Job: hold the outer ring of a motor's front bearing in its flange against 74 N of thrust toward the rear, without touching anything that turns. Datum: motor axis and the ring's rear face, z rearward.

- Outer ring 35 mm across; its flat face starts at 29.4 mm diameter. The flange round it lies 0.2 mm further forward.
- Three M2.5 screws come through the flange from the front, at radius 21 mm and 30, 150 and 270 degrees, in 2.9 mm holes. They cannot be reached from behind.
- The part goes on from the rear, over a finished rotor 28.6 mm across.
- Recess in the flange: 48 mm across. At 0, 90, 180 and 270 degrees it opens into four pockets, all alike: 21.5 mm wide, free to radius 25.5.
- The winding starts at z = 4.2.
- 80 C, dry; 50,000 a year.

The bore is caught between two diameters. It must pass a 28.6 mm rotor and still cover the ring, which ends at 35. At 31 mm it clears the rotor by 1.2 mm a side and bears on the ring's face.

Because the ring stands 0.2 mm proud of the flange, the plate presses on the ring alone, and the screws' force goes into the bearing.

Nobody can hold nuts behind it, so the plate itself is tapped M2.5. A thickness of 2.5 mm gives five and a half turns of thread and leaves 1.7 mm to the winding. S355 holds such short threads well. The plate is pierced and blanked from strip, then drilled, tapped and zinc plated.

The disc is 47.5 mm across. A tab 21 mm wide, out to radius 25.2, drops into the flange's pocket at 90 degrees and brings the threads under their screws. It fits the other three pockets too, and there the threads miss by at least 30 degrees. So the tab goes opposite the screw hole at 270 degrees, and the threads must show through all three holes before a screw goes in.

The model, in FreeCAD:

```python
"""Bearing plate. Clamps the front bearing's outer ring."""

import math
import FreeCAD as App
import Part
from FreeCAD import Vector

LIP_BORE = 31
PLATE_D, PLATE_T = 47.5, 2.5
PLATE_TAB_W, PLATE_TAB_R = 21, 25.2  # lies in a pocket, and lines the plate up with its screws
SEAL_SCREW_R = 21
PLATE_SCREW_ANGLES = (30, 150, 270)


def polar(radius, angle):
    return radius * math.cos(math.radians(angle)), radius * math.sin(math.radians(angle))


PLATE_SCREWS = [polar(SEAL_SCREW_R, a) for a in PLATE_SCREW_ANGLES]


def plate_outline():
    x = PLATE_TAB_W / 2
    y_disc = math.sqrt((PLATE_D / 2) ** 2 - x ** 2)
    y_tab = math.sqrt(PLATE_TAB_R ** 2 - x ** 2)
    disc_right, disc_left = Vector(x, y_disc, 0), Vector(-x, y_disc, 0)
    tab_right, tab_left = Vector(x, y_tab, 0), Vector(-x, y_tab, 0)
    return Part.Face(Part.Wire([
        Part.LineSegment(disc_right, tab_right).toShape(),
        Part.Arc(tab_right, Vector(0, PLATE_TAB_R, 0), tab_left).toShape(),
        Part.LineSegment(tab_left, disc_left).toShape(),
        Part.Arc(disc_left, Vector(0, -PLATE_D / 2, 0), disc_right).toShape(),
    ]))


plate = plate_outline().extrude(Vector(0, 0, PLATE_T))
corners = [e for e in plate.Edges if e.BoundBox.ZLength > PLATE_T / 2]
plate = plate.makeFillet(0.5, corners)

plate = plate.cut(Part.makeCylinder(LIP_BORE / 2, PLATE_T))
for x, y in PLATE_SCREWS:
    plate = plate.cut(Part.makeCylinder(2.5 / 2, PLATE_T, Vector(x, y, 0)))  # M2.5

result = plate
Part.show(result)
```
